Your part is the end stop of a finger's air drive, on top of a gloved fingertip. The last bellows pushes forward against it with 13 N, on a line 11 mm above the cloth, through a shoulder 10 mm across. A plastic plug with an 8.5 mm neck is pressed in from the front to hold the bellows when it pulls back with 9 N; its head is 9.4 mm across. From the bellows' stop face the cloth runs on for about 18 mm to the end of the finger. A webbing patch, 10.5 mm long, will be sewn over the base with its centre 6.9 mm ahead of that face, and a thread tack holds the base there first. Sweat gets everywhere. The yearly number is 100,000.

One leg with an eye at the top and a foot at the bottom is enough, since nothing has to be held beyond it. It is stamped and bent from 0.8 mm stainless 304, quarter hard, for stiffness in little space. Soft 420 is about as stiff, but it doesn't stand the sweat: the salt pits and rusts it. Quarter-hard strip still takes the bend, whose inner radius of 1.2 mm is 1.5 times its thickness.

The foot points forward, toward the fingertip. The push then presses its toe into the finger and doesn't peel it off. It reaches 11.5 mm from the eye, which fills the length of the patch and stops short of the fingertip's end. A 2.5 mm hole near the patch's centre takes the thread.

The eye is 11.6 mm across, with an 8.4 mm hole that grips the plug's 8.5 mm neck and leaves a ring for the shoulder and the plug's head to bear on. The leg is 8 mm wide, with a 4.5 x 2 mm window 6.6 mm below the eye's centre. That is the weakest section: 13 x 6.6 N mm over 0.37 mm³ gives 230 MPa, against about 515 at yield for quarter-hard 304. Annealed 304 won't do, with about 205.

The part in CadQuery (millimetres):

```python
"""Tip bracket, of stainless 304 strip, quarter hard. x = 0 is the middle of the eye's thickness, so the bellows' stop face is at x = -0.4; the cloth is at z = 0."""

import cadquery as cq

CHAIN_Z = 18  # the line of a finger's bellows
BACK_Z = 7
STRIP, BEND_R, FOOT_W, TIP_FOOT = 0.8, 1.2, 8, 11.5
EYE_D, WIDE_EYE_HOLE, TACK_HOLE = 11.6, 8.4, 2.5  # an eye passes a bellows' neck; a chain's first and last take the inlet tube and the tip plug
WINDOW, WINDOW_DROP = (4.5, 2), 6.6


def upright(foot, height, hole):
    """An eye at x = 0 on a leg, and a foot toward +x."""
    side = [(-STRIP / 2, 0), (foot, 0), (foot, STRIP), (STRIP / 2, STRIP), (STRIP / 2, height), (-STRIP / 2, height)]
    leg = (
        cq.Workplane("XZ")
        .polyline(side)
        .close()
        .extrude(FOOT_W / 2, both=True)
        .edges(cq.selectors.NearestToPointSelector((STRIP / 2, 0, STRIP)))
        .fillet(BEND_R)
        .edges(cq.selectors.NearestToPointSelector((-STRIP / 2, 0, 0)))
        .fillet(BEND_R + STRIP)
    )
    eye = cq.Workplane("YZ", origin=(0, 0, height))
    window = cq.Workplane("YZ", origin=(0, 0, height - WINDOW_DROP)).slot2D(*WINDOW).extrude(STRIP, both=True)
    return (
        leg.union(eye.circle(EYE_D / 2).extrude(STRIP / 2, both=True))
        .cut(eye.circle(hole / 2).extrude(STRIP, both=True))
        .cut(window)
    )


result = (
    upright(TIP_FOOT, CHAIN_Z - BACK_Z, WIDE_EYE_HOLE)
    .faces("<Z")
    .workplane(origin=(TIP_FOOT / 2 + 1, 0, 0))
    .hole(TACK_HOLE)
)
```
